Under the deck of a pipetting robot, spilt salt buffer has to collect somewhere that the user can empty. Design the body of the tray: its floor and two long sides. Separate 1 mm end plates, 396 mm wide, will be welded on.

- It slides on a flat base plate and comes right out to the front.
- Height is measured from the base plate. The front opening is 398 mm wide and 17 mm high; posts further in stand 400 mm apart.
- Pipette tips hang down to 23.5 mm and stay in place while the tray is drawn out.
- From the front opening's outer face to the wall behind is 489 mm, end plates included.
- The finished tray must hold at least 2 L and be liquid-tight.
- It is rinsed after spills but may stay wet overnight.
- 100 a year.

Area is plentiful and height isn't, so the tray is wide and shallow. The body is 396 mm wide, 487 mm long and 14 mm high in 1 mm sheet. Inside that makes 394 x 487 x 13 mm, or 2.5 L. The width leaves 1 mm each side in the front opening, and the sides pass 9.5 mm below the hanging tips.

I laser-cut one blank and bend up both long sides with a 1 mm inside radius. The floor therefore has no seam, and only the two ends need welding. The bent sides also stiffen the thin floor when a full tray is carried.

304 stainless welds tight at this thickness and needs no coating against plain water, but it isn't good enough here: the chloride in salt buffer that stands or dries overnight can pit it, above all in the narrow gap under the floor. Before the tray is made, the body and both ends must change to 316L, also 1 mm thick, which resists chloride better and bends and welds alike. The body has no holes. It is pickled and passivated after the ends are welded on, so the heat-marked seams are treated too.

CAD program (build123d, mm):

```python
"""Drip tray.

z = 0 is the top of the base plate. The front opening's outer face is at y = -339 and the wall behind at y = 150;
the body ends 1 mm short of each, which leaves room for the end plates.
"""

from build123d import *

Y = Vector(0, 1, 0)
TRAY_X = 198
TRAY_Y = (-339, 150)
TRAY_H = 14
TRAY_T = 1


def front(y=0):
    """A sketch plane with x and z as its axes; it faces -y."""
    return Plane.XZ.offset(-y)


def bent_section(plane, points, t):
    """Sheet of thickness t along a middle line, with an inside radius of t at each bend."""
    with BuildSketch(plane) as section:
        with BuildLine():
            FilletPolyline(*points, radius=1.5 * t)
        trace(line_width=t)
    return section.sketch


edge = TRAY_T / 2
x, (near, far) = TRAY_X - edge, TRAY_Y
with BuildPart() as tray:
    extrude(bent_section(front(near + TRAY_T), [(-x, TRAY_H), (-x, edge), (x, edge), (x, TRAY_H)], TRAY_T), amount=far - near - 2 * TRAY_T, dir=Y)

result = tray.part
```
